Needed: the black rear half of a quadcopter's canopy. Measure from the craft's centre, nose toward -y, ground z = 0.

Two frame towers at x ±6.8, y 30 have faces at z = 29.0 and, round them, funnels 3.7 mm wide with rims at z = 29.8; 1.6 mm tapping screws stand 3.9 mm above the faces. Between them lies the battery's socket, 6 mm wide, top at z = 25.2, loose until your part keeps it down. Over it a 3 mm lamp at z = 27.6 shines rearward. The battery plug ends at y = 41.6; leave fingers room above it.

The orange front shell, 1.05 mm thick, is bonded over yours and ends at x, y = (0,-5.6), (3.8,-5.6), (8.3,12.6), (15.1,13.8), (22.4,-2.6), (26,-4.2), mirrored. Black must fill its two windscreens (x ±2.6 to ±15, y -40 to 9) and its scoop opening (y -22.9 to -15.2, widening rearward from x ±2.8 to ±3.6). Its 3.5 mm screw boss stands at (0, -30). The circuit board below needs air. Rear arms reach z = 28.9. Outdoors; 100,000 a year.

One moulding does several jobs here, which saves separate windows, a scoop and a clamp for the socket. It is black ASA, for sunlight, with a 1.05 mm wall.

A tongue 0.9 mm thick runs forward under the orange shell with 0.05 mm between them for the bond. From it the two panes rise to 0.45 mm below the outer surface, and the scoop stands through its own opening. The tongue is cut away round the front screw's boss.

Two bosses, 3.5 mm across, sit in the towers' funnels. The rib between them ends in two prongs at z = 25.3, 0.1 mm over the battery's socket, so it can't lift out. The prongs stand about 3.4 mm apart and let the 3 mm lamp through.

Three louvres, a vee-shaped opening behind them and openings at the sides let air to the board. The skirt at the tail is at about z = 30, which leaves 5 mm over the plug.

CAD program (build123d, mm):

```python
"""Canopy rear."""

from functools import cache
from build123d import *

WALL = 1.0
LEAD_IN = 0.3
SCREW_D = 1.6
SCREW_L = 5.0
PILOT_D = 1.3
SCREW_BOSS_D = 3.5
NEST_H = 0.8
TUB_BOTTOM = 20.6
CANOPY_FRONT_SCREW, CANOPY_REAR_SCREWS = (0, -30.0), [(-6.8, 30.0), (6.8, 30.0)]
TOWER_TOP = 29.0
POWER_W = 6.0
POWER_H = 3.6
POWER_Z = TUB_BOTTOM + WALL
LAMP_D = 3.0
SKIN = [
    ((0, -46.7), (0, -45.3, 21.6), (0, -43.8, 27.5), (0, -40.6, 29.1), (0, -27.3, 38.0), (0, -17.0, 41.3)),
    ((5.3, -45.5), (5.2, -44.1, 21.6), (5.2, -42.5, 27.4), (4.5, -39.6, 29.1), (3.4, -27.2, 37.9), (2.0, -16.8, 41.3)),
    ((10.0, -42.2), (9.8, -41.0, 21.6), (9.6, -39.4, 27.6), (8.3, -36.8, 29.6), (6.4, -26.5, 37.8), (3.8, -16.3, 41.2)),
    ((13.2, -39.4), (12.8, -38.3, 21.6), (12.2, -36.0, 28.0), (10.7, -33.4, 30.4), (8.2, -25.3, 38.0), (4.8, -15.7, 41.2)),
    ((14.1, -41.3), (14.1, -40.5, 21.8), (14.4, -36.2, 29.0), (12.0, -31.0, 30.9), (9.3, -24.2, 38.2), (5.3, -15.1, 41.2)),
    ((16.5, -40.5), (16.4, -39.8, 22.4), (16.8, -34.8, 30.2), (13.0, -28.6, 31.5), (10.1, -22.9, 38.5), (5.7, -14.4, 41.2)),
    ((19.8, -35.7), (19.6, -35.2, 28.4), (19.0, -31.7, 32.4), (13.9, -25.8, 32.1), (10.7, -21.2, 38.9), (6.0, -13.4, 41.3)),
    ((22.7, -28.0), (22.3, -27.8, 29.5), (21.4, -26.0, 34.4), (14.8, -21.5, 33.1), (11.4, -18.3, 39.4), (6.4, -11.5, 41.4)),
    ((24.7, -19.0), (24.3, -19.0, 30.0), (23.2, -18.0, 35.0), (15.3, -15.5, 34.0), (11.9, -13.5, 40.0), (6.7, -8.5, 41.6)),
    ((24.6, -10.0), (24.2, -10.0, 30.0), (22.6, -9.5, 33.8), (15.8, -8.0, 34.8), (12.3, -7.0, 40.5), (6.8, -4.5, 41.7)),
    ((23.9, -1.0), (23.5, -1.0, 29.8), (21.4, -1.0, 32.8), (16.3, 0, 36.4), (12.6, 0, 40.8), (7.0, 0, 41.8)),
    ((24.0, 8.0), (23.6, 8.0, 30.0), (22.0, 8.0, 34.6), (16.5, 8.0, 37.4), (12.8, 8.0, 40.9), (7.0, 6.0, 41.8)),
    ((24.0, 16.0), (23.6, 16.0, 30.4), (22.9, 16.0, 36.8), (16.3, 15.0, 37.3), (12.8, 15.0, 40.6), (6.8, 11.0, 41.6)),
    ((22.9, 27.0), (22.5, 26.9, 30.4), (22.0, 26.6, 36.8), (14.8, 25.0, 37.2), (11.6, 24.0, 39.9), (6.0, 17.0, 41.1)),
    ((19.3, 35.7), (19.0, 35.4, 30.4), (18.5, 34.9, 35.8), (12.5, 34.0, 36.9), (10.0, 32.5, 39.0), (4.8, 22.0, 40.7)),
    ((11.0, 40.9), (10.9, 40.5, 30.4), (10.5, 39.4, 35.8), (8.0, 37.6, 37.2), (6.0, 35.0, 38.9), (2.8, 24.0, 40.5)),
    ((0, 42.7), (0, 42.3, 30.4), (0, 40.2, 35.8), (0, 38.2, 37.3), (0, 35.6, 38.9), (0, 24.5, 40.5)),
]
SKIN_BASE, SKIN_LIP, SKIN_CROWN = 17.0, 20.4, 42.0
REAR_BOSS_TOP = 39.6
CANOPY_WALL, REAR_PROUD, BEAD_PROUD, SEAM_GAP = 1.05, 0.25, 0.65, 0.1
SKIRT = [(-70.0, 18.9), (-36.0, 18.9), (-33.9, 27.6), (-33.4, 28.6), (-32.3, 29.0), (15.0, 29.0), (22.0, 30.6), (30.0, 31.0), (36.0, 30.2), (70.0, 30.2)]  # y, z
SEAM = [(3.8, -5.6), (8.3, 12.6), (15.1, 13.8), (22.4, -2.6), (26.0, -4.2)]
BEAD = [(0, 15.0), (15.8, 15.0), (23.2, -1.5), (27.0, -3.0)]  # a raised band runs behind the seam and takes in the louvres
LOUVRES = [(-1.6, 6.0), (3.3, 8.0), (8.1, 10.0)]  # y, width
LOUVRE_L = 2.8
VEE = [(1.6, 10.7), (5.2, 14.0)]
CORNER_VENT = [(3.4, 10.9), (6.1, 10.9), (6.6, 13.8)]
SIDE_OPENING = [(20.3, 19.8), (19.3, 18.8), (15.6, 22.0), (13.5, 28.5), (12.2, 34.7), (14.3, 35.0), (17.1, 32.4), (19.3, 28.0)]
FIN_X, FIN_Y, FIN_TOP = (3.1, 7.5), (14.5, 37.6), 41.6
FIN_PEAK, FIN_TAIL = 32.8, 38.6  # each fin falls from its peak to this height at its end, round an exhaust opening
EXHAUST_X, EXHAUST_Y = (4.1, 6.5), (34.0, 36.0)
PAD_X, PAD_Y, PAD_TOP = (3.4, 7.6), (15.9, 18.8), 42.2
DIMPLE, DIMPLE_D = (6.2, 17.2), 1.0
SCOOP = [(2.7, -22.8), (3.5, -15.3)]
SCOOP_TOP, SCOOP_CORE = 42.0, 39.1
SCREEN_UPPER = [(2.6, -27.7), (6.4, -26.3), (9.6, -23.2), (11.3, -17.5), (11.8, -10.0), (11.8, -1.0), (11.6, 9.0)]
SCREEN_LOWER = [(3.7, -40.0), (6.6, -38.0), (9.8, -34.3), (13.0, -27.6), (14.6, -19.4), (15.0, -11.3), (14.6, -1.0), (13.8, 8.6)]
PANE_SUNK = 0.45
LINER_GAP, LINER_T, LINER_LAP = 0.05, 0.9, 1.2  # the rear shell runs on under the front one, and carries panes and scoop
LINER = [(3.0, -40.3), (7.0, -38.3), (10.3, -34.4), (13.6, -27.7), (15.3, -19.4), (15.7, -11.3), (15.3, -1.0), (14.4, 16.0)]
UP = (Align.CENTER, Align.CENTER, Align.MIN)
DOWN = (Align.CENTER, Align.CENTER, Align.MAX)


def steps(first, last, count):
    return [first + (last - first) * i / count for i in range(count + 1)]


def about_y(half):
    return [*half, *((-x, y) for x, y in reversed(half) if x)]


def outline(points, plane=Plane.XY, radius=0.0, grow=0.0):
    """A polygon on a plane, grown all round and with rounded corners."""
    turn = sum(a[0] * b[1] - a[1] * b[0] for a, b in zip(points, [*points[1:], points[0]]))
    with BuildSketch(plane) as sketch:
        Polygon(*(points if turn > 0 else points[::-1]), align=None)
        if grow:
            offset(amount=grow, kind=Kind.INTERSECTION)
        if radius:
            fillet(sketch.vertices(), radius)
    return sketch.sketch


def level(z):
    return Plane.XY.offset(z)


def pilot_hole(depth):
    """A tapping screw's pilot with its lead-in, rising from the origin."""
    with BuildPart() as hole:
        Cylinder(PILOT_D / 2, depth, align=UP)
        Cone(SCREW_D / 2 + 0.05, PILOT_D / 2, LEAD_IN, align=UP)
    return hole.part


@cache
def skin(grow=0.0):
    """The canopy's body as a solid, grown or shrunk along its normals."""
    half = []
    for (x, y), waist, shoulder, belt, edge, roof in SKIN:
        lip = (x * 0.995, y * 0.997, SKIN_LIP)
        crown = (0.3 * roof[0], 2 + 0.3 * (roof[1] - 2), SKIN_CROWN)
        half.append([Vector(p) for p in ((x, y, SKIN_BASE), lip, waist, shoulder, belt, edge, roof, crown)])
    net = half + [[Vector(-p.X, p.Y, p.Z) for p in line] for line in half[-2:0:-1]]
    count, last = len(net), len(net[0]) - 1

    def facet(j, i):
        a, b = net[j % count], net[(j + 1) % count]
        return (b[i + 1] - a[i]).cross(a[i + 1] - b[i]).normalized()

    def moved(j, i):
        if i == last:
            return net[j][i] + Vector(0, 0, grow)
        normals = [facet(j - a, max(i - b, 0)) for a in (0, 1) for b in (0, 1)]
        normals = normals if i else [Vector(n.X, n.Y, 0).normalized() for n in normals]
        mean = sum(normals, Vector()).normalized()
        return net[j][i] + mean * (grow * 4 / sum(n.dot(mean) for n in normals)) + Vector(0, 0, 0 if i else grow)

    def blend(points, s):
        """The point at s on the chain of parabolas that the points span."""
        k = min(int(s), len(points) - 3)
        a, b, c, s = *points[k:k + 3], s - k
        return (a + b) * (0.5 * (1 - s) ** 2) + b * (2 * s * (1 - s)) + (b + c) * (0.5 * s * s)

    lines = [[moved(j, i) for i in range(last + 1)] for j in range(count)]
    # a point halfway on either side keeps the shoulder and the belt crisp
    lines = [[a * 2 - b, b, c, (c + d) / 2, d, (d + e) / 2, e, e + (f - e) * 0.4, f, g, h * 2 - g] for a, b, c, d, e, f, g, h in lines]
    rings, spans = [], len(lines[0]) - 2
    for s in steps(0, spans, 4 * spans):
        ring = [blend(line, s) for line in lines]
        points = [blend([ring[-1], *ring, ring[0]], k / 2 + 0.5 if k < 2 * count - 1 else 0) for k in range(2 * count)]
        points = points[count:] + points[:count]
        rings.append(Wire([Edge.make_spline(points, periodic=True, parameters=list(range(2 * count + 1)))]))
    return Solid.make_loft(rings)


def under_skirt():
    with BuildPart() as part:
        extrude(outline([*SKIRT, (SKIRT[-1][0], 0), (SKIRT[0][0], 0)], Plane.YZ), 50, both=True)
    return part.part


def behind_seam(grow):
    with BuildPart() as part:
        extrude(outline(about_y([*SEAM, (30, SEAM[-1][1]), (30, 50)]), level(15), grow=grow), 30)
    return part.part


def screens(gap=0.0):
    """The two windscreen openings; with a gap, the panes in them."""
    def edge(points, turn):
        line = Edge.make_spline([Vector(p) for p in points])
        end = 2 * gap / line.length
        return Spline([line @ s + (line % s).rotate(Axis.Z, turn) * gap for s in steps(end, 1 - end, 14)])
    with BuildPart() as part:
        with BuildSketch(level(25)):
            with BuildLine():
                upper, lower = edge(SCREEN_UPPER, -90), edge(SCREEN_LOWER, 90)
                Line(upper @ 0, lower @ 0)
                Line(upper @ 1, lower @ 1)
            make_face()
        extrude(amount=20, dir=(0, 0, 1))
        mirror(about=Plane.YZ)
    return part.part


def fins(inset=0.0):
    """The two ramps on the engine cover; with an inset, the pockets that core their high ends."""
    (x0, x1), (y0, y1) = FIN_X, FIN_Y
    start = y0 + 16 * bool(inset)
    with BuildPart() as part:
        plan = [(x0, start), (x1 + 0.7 * (not inset), start), (x1, y1), (x0, y1)]
        loft([outline(plan, level(z), 0.5, flare - inset) for z, flare in ((36, 0.3), (43, -0.3))])
        side = [(y0 - 1, 34), (y1 + 1, 34), (y1 + 1, FIN_TAIL - 0.6 - 1.2 * inset), (FIN_PEAK - 0.3 * inset, FIN_TOP - inset), (y0 - 1, FIN_TOP + 0.1 - inset)]
        extrude(outline(side, Plane.YZ), 12, mode=Mode.INTERSECT)
        mirror(about=Plane.YZ)
    return part.part


def liner():
    """The rear shell's tongue under the front shell, with the two panes that rise into its openings."""
    with BuildPart() as front_shell:
        extrude(outline(about_y(LINER), level(24), grow=1), 20)
        add([behind_seam(0), screens(SEAM_GAP)], mode=Mode.SUBTRACT)
        add(skin(-CANOPY_WALL - LINER_GAP), mode=Mode.SUBTRACT)
    with BuildPart() as part:
        extrude(outline(about_y(LINER), level(25)), 18)
        add(behind_seam(-LINER_LAP), mode=Mode.SUBTRACT)
        add(skin(-PANE_SUNK), mode=Mode.INTERSECT)
        add(skin(-CANOPY_WALL - LINER_GAP - LINER_T), mode=Mode.SUBTRACT)
        add(front_shell.part, mode=Mode.SUBTRACT)
        with Locations((*CANOPY_FRONT_SCREW, TOWER_TOP)):
            Cylinder(SCREW_BOSS_D / 2 + 0.2, 12, align=UP, mode=Mode.SUBTRACT)
    return part.part


(w0, y0), (_, y1) = SCOOP
boss_x, boss_y = CANOPY_REAR_SCREWS[1]
with BuildPart() as bead:
    extrude(outline(about_y([(BEAD[-1][0], -10), *BEAD[::-1]]), level(27)), 17)
    add(skin(BEAD_PROUD), mode=Mode.INTERSECT)
with BuildPart() as scoop:
    extrude(outline(about_y(SCOOP), level(36), 0.5), 8)
    extrude(outline([(y0 - 1, 38.9), (y0 + 1.6, SCOOP_TOP - 0.9), (y1 + 1, SCOOP_TOP), (y1 + 1, 45), (y0 - 1, 45)], Plane.YZ), 5, both=True, mode=Mode.SUBTRACT)
    extrude(outline(about_y([(w0 - 0.9, y0 - 1), (1.3, y0 + 4.5)]), level(40.2), 0.4), 3, mode=Mode.SUBTRACT)
    add(skin(-CANOPY_WALL - LINER_T / 2), mode=Mode.SUBTRACT)
with BuildPart() as rib:
    tip, edge, lamp, cheek = POWER_Z + POWER_H + 0.1, TOWER_TOP + NEST_H + 0.1, LAMP_D / 2 + 0.2, POWER_W / 2 - 0.1
    extrude(outline([(boss_y - 0.42, tip), (boss_y + 0.42, tip), (boss_y + 0.56, REAR_BOSS_TOP), (boss_y - 0.56, REAR_BOSS_TOP)], Plane.YZ), boss_x, both=True)
    face = [(lamp - 0.05, edge), (lamp + 0.05, tip), (cheek - 0.1, tip), (cheek, edge), (boss_x, edge), (boss_x, REAR_BOSS_TOP)]
    extrude(outline(about_y(face), Plane.XZ), -2 * boss_y, mode=Mode.INTERSECT)
with BuildPart() as canopy:
    add(skin(REAR_PROUD))
    add(bead.part)
    add(fins())
    for side in (1, -1):
        extrude(outline([(side * PAD_X[i], PAD_Y[k]) for i, k in ((0, 0), (1, 0), (1, 1), (0, 1))], level(39), 0.8), PAD_TOP - 39)
        with Locations((side * DIMPLE[0], DIMPLE[1], PAD_TOP)):
            Cone(DIMPLE_D / 2 - 0.2, DIMPLE_D / 2, 0.3, align=DOWN, mode=Mode.SUBTRACT)
    add(skin(REAR_PROUD - CANOPY_WALL), mode=Mode.SUBTRACT)
    add(fins(CANOPY_WALL), mode=Mode.SUBTRACT)
    add(under_skirt(), mode=Mode.SUBTRACT)
    add(behind_seam(0), mode=Mode.INTERSECT)
    add(liner())
    add(scoop.part)
    extrude(outline(about_y(SCOOP), level(SCOOP_CORE), 0.4, -1.2), -4, mode=Mode.SUBTRACT)
    # louvres, the vee behind them with its corner vents, the exhausts, and the openings inside the two hoops
    with BuildSketch(level(33)) as vents:
        for y, width in LOUVRES:
            with Locations((0, y)):
                Trapezoid(width + 0.5, LOUVRE_L, 78, rotation=180)
        Polygon(*about_y(VEE), align=None)
        fillet(vents.vertices(), 0.5)
    extrude(amount=11, mode=Mode.SUBTRACT)
    for side in (1, -1):
        extrude(outline([(side * x, y) for x, y in SIDE_OPENING], level(32), 0.6), 10, mode=Mode.SUBTRACT)
        extrude(outline([(side * x, y) for x, y in CORNER_VENT], level(33), 0.4), 11, mode=Mode.SUBTRACT)
        extrude(outline([(side * EXHAUST_X[i], EXHAUST_Y[k]) for i, k in ((0, 0), (1, 0), (1, 1), (0, 1))], level(36), 0.4), 7, mode=Mode.SUBTRACT)
    # two screw bosses, and the rib between them, whose two prongs pass the status lamp and keep the battery's socket in its cradle
    add(rib.part)
    with Locations([(x, y, TOWER_TOP) for x, y in CANOPY_REAR_SCREWS]):
        Cone(SCREW_BOSS_D / 2, SCREW_BOSS_D / 2 + 0.1, REAR_BOSS_TOP - TOWER_TOP, align=UP)
        add(pilot_hole(SCREW_L + 2), mode=Mode.SUBTRACT)

result = canopy.part
```
